A welding lead, 21 mm thick, climbs a robot arm and needs one last hold on the elbow before it reaches the wire feeder. This part carries that clamp.

Datum: the front one of two M6 threads, on the outer face of an upright steel plate 6 mm thick.
- The second thread is 28 mm behind it, at the same height.
- The clamp's foot, 47 × 16 mm, lies level and faces up. Its centre is 52 mm forward, 65 mm out from the plate's face and 36 mm up.
- The clamp has two M5 screws, 35 mm apart fore and aft, put in from above.
- The lead's weight and whip: 50 N up or down at the clamp.
- Spatter and dust, 0 to 45 °C.
- 1,500 a year.

One fold joins the upright plate to the level foot, so this is a sheet part: S235 steel, 4 mm thick, cut by laser, folded, tapped and powder coated.

The upright leg is 54 mm wide and has two 6.6 mm holes. The shelf starts at the same width and slants forward and outward to the clamp, because the clamp sits ahead of the screws. A square shelf would only add metal in the corners.

The slanted part is narrowest near the bend, 39 mm across, and the clamp is 57 mm beyond that. With 50 N the bending stress there is 50 × 57 / (39 × 4² / 6) = 27 MPa, which is low for this steel even when it repeats.

The M5 threads are cut in the sheet itself. At 4 mm they have five turns, enough for a plastic clamp, and no loose nuts are needed under the shelf. The corners are rounded, as the lead moves close by.

CAD program (build123d, mm):

```python
"""Lead bracket.

x is forward, -y is up and -z is out from the plate's face; the datum, the front M6 thread, lies at (-28, -120, 0)."""

import math
from collections import namedtuple
from build123d import *

Cut = namedtuple("Cut", "kind way at spots size depth cored", defaults=[0])
Sheet = namedtuple("Sheet", "t corners holes flanges", defaults=[()])
Flange = namedtuple("Flange", "origin along spans corners holes", defaults=[()])


def rect(u0, u1, v0, v1, r=0):
    return [(u0, v0, r), (u1, v0, r), (u1, v1, r), (u0, v1, r)]


STOCK = 3
LEAD_IN = 0.5
PITCH = {3: 0.5, 4: 0.7, 5: 0.8, 6: 1, 8: 1.25, 10: 1.5, 12: 1.75, 13.2: 1.337, 14: 2, 20: 1.5, 25: 1.5, 32: 1.5}  # 13.2 is the R1/4 pipe thread
LEAD_CLAMP = (20, 35, 16)
BRACKET_T = 6
FEEDER_WEB = -43
LEAD_BRACKET_SCREWS, LEAD_BRACKET_T, LEAD_SHELF, ELBOW_CLAMP = Cut("tap", "+Z", 0, [(-56, 120), (-28, 120)], 6, BRACKET_T), 4, 156, (24, -108)  # the welding lead's last clamp
LEAD_BEND, LEAD_REACH = LEAD_SHELF - 2 * LEAD_BRACKET_T, FEEDER_WEB - ELBOW_CLAMP[1]
LEAD_BRACKET = Sheet(LEAD_BRACKET_T, [(-66, -LEAD_BEND), (-12, -LEAD_BEND), (-12, -110, 5), (-66, -110, 5)], [(x, -z, 6.6) for x, z in LEAD_BRACKET_SCREWS.spots],
                     [Flange((0, -LEAD_BEND), 0, [(-66, -12)], [(-66, 2 * LEAD_BRACKET_T), (-12, 2 * LEAD_BRACKET_T), (-12, 20, 10), (ELBOW_CLAMP[0] + 26, LEAD_REACH - 11, 5),
                                                                (ELBOW_CLAMP[0] + 26, LEAD_REACH + 10, 5), (-8, LEAD_REACH + 10, 10), (-66, 26, 10)])])
LEAD_BRACKET_TAPS = Cut("tap", "-Y", -LEAD_SHELF, [(ELBOW_CLAMP[0] + s * LEAD_CLAMP[1] / 2, -LEAD_REACH) for s in (-1, 1)], 5, LEAD_BRACKET_T)
ADD = Mode.ADD
CUT = Mode.SUBTRACT
AXES = {"X": Vector(1, 0, 0), "Y": Vector(0, 1, 0), "Z": Vector(0, 0, 1)}


def toward(way):
    return AXES[way[1]] * (1 if way[0] == "+" else -1)


def across(axis, level):
    """The sketch plane across an axis; it counts in the other two axes, in their order."""
    return {"X": Plane.YZ.offset(level), "Y": Plane.XZ.offset(-level), "Z": Plane.XY.offset(level)}[axis]


def seat(way, level, spot=(0, 0), turn=0):
    """A place whose z looks along way."""
    plane = across(way[1], level)
    return Plane(plane.from_local_coords(spot), plane.x_dir, toward(way)).location * Rot(0, 0, turn)


def chain(bends):
    """The face inside arcs (start, middle, end) that straight lines join."""
    edges = []
    for (a, m, b), (c, _, _) in zip(bends, bends[1:] + bends[:1]):
        if (b - a).length > 1e-6:
            edges.append(Edge.make_three_point_arc(a, m, b))
        if (c - b).length > 1e-6:
            edges.append(Edge.make_line(b, c))
    return Face(Wire(edges))


def outline(corners):
    """A polygon of corners (u, v) or (u, v, radius)."""
    points, bends = [Vector(c[0], c[1]) for c in corners], []
    for k, p in enumerate(points):
        r = corners[k][2] if len(corners[k]) > 2 else 0
        a, b = (points[k - 1] - p).normalized(), (points[(k + 1) % len(points)] - p).normalized()
        half = math.radians(a.get_angle(b)) / 2
        bends.append((p + a * (r / math.tan(half)), p + (a + b).normalized() * (r / math.sin(half) - r), p + b * (r / math.tan(half))) if r else (p, p, p))
    return chain(bends)


def disc(d, centre=(0, 0)):
    return Face(Wire.make_circle(d / 2, Plane(origin=centre)))


def prism(axis, start, end, shape, mode=ADD, taper=0.0):
    face = across(axis, start) * (outline(shape) if isinstance(shape, list) else shape)
    onward = AXES[axis] * math.copysign(1, end - start)
    return extrude(-face if taper and face.normal_at().dot(onward) < 0 else face, abs(end - start), onward, taper=taper, mode=mode)


def spun(axis, corners, centre=(0, 0), mode=ADD):
    """Corners (radius, level, fillet) revolved about an axis."""
    plane = across(axis, 0)
    origin = plane.from_local_coords(centre)
    return revolve(Plane(origin, plane.x_dir, plane.x_dir.cross(AXES[axis])) * outline(corners), Axis(origin, AXES[axis]), mode=mode)


def machine(*cuts):
    """Takes faces, seats and holes out of the part that is being built."""
    for cut in cuts:
        axis, out = cut.way[1], 1 if cut.way[0] == "+" else -1
        if cut.kind in ("face", "edge"):
            for spot in cut.spots:
                prism(axis, cut.at, cut.at + out * cut.depth, Pos(*spot) * outline(cut.size) if isinstance(cut.size, list) else disc(cut.size, spot), CUT)
            continue
        if cut.kind == "slot":
            shape = Pos(*cut.spots[0]) * outline(cut.size)
            prism(axis, cut.at, cut.at - out * cut.depth, shape, CUT)
            prism(axis, cut.at, cut.at - out * LEAD_IN, Face(shape.outer_wire().offset_2d(LEAD_IN)), CUT, 45)
            continue
        r = cut.size / 2
        if cut.kind == "seam":
            spun(axis, rect(r, r + STOCK, *sorted((cut.at, cut.at - out * cut.depth))), cut.spots[0], CUT)
            continue
        profile = [(0, 0), *([(r + LEAD_IN, 0), (r, -LEAD_IN)] if cut.kind in ("seat", "ream") else [(r, 0)]), (r, -cut.depth)]
        if cut.kind == "tap":
            core = r - PITCH[cut.size] / 2
            profile += [(core, -cut.depth), (core, -cut.depth - 2 * PITCH[cut.size])]
        tool = Solid.revolve(Plane.XZ * outline([*profile, (0, profile[-1][1])]), 360, Axis.Z)
        add([seat(cut.way, cut.at, spot) * tool for spot in cut.spots], mode=CUT)


def blank(corners, holes):
    with BuildSketch() as flat:
        add(outline(corners) if isinstance(corners, list) else corners)
        for hole in holes:
            add(outline(hole) if isinstance(hole, list) else disc(hole[2], hole[:2]), mode=CUT)
    return flat.face()


def folded(sheet, *cuts):
    """The sheet lies under z = 0; its bends have an inner radius of one thickness."""
    t = sheet.t
    with BuildPart() as piece:
        prism("Z", -t, 0, blank(sheet.corners, sheet.holes))
        for flange in sheet.flanges:
            with BuildPart(mode=Mode.PRIVATE) as wing:
                prism("Y", -2 * t, -t, blank(flange.corners, flange.holes).mirror(Plane.XZ))
                for start, end in flange.spans:
                    prism("X", start, end, [(0, 0), (-2 * t, 0, 2 * t), (-2 * t, -2 * t), (-t, -2 * t), (-t, -t, t), (0, -t)])
            add(Pos(*flange.origin) * Rot(0, 0, flange.along) * wing.part)
        machine(*cuts)
    return piece.part


result = folded(LEAD_BRACKET, LEAD_BRACKET_TAPS)
```
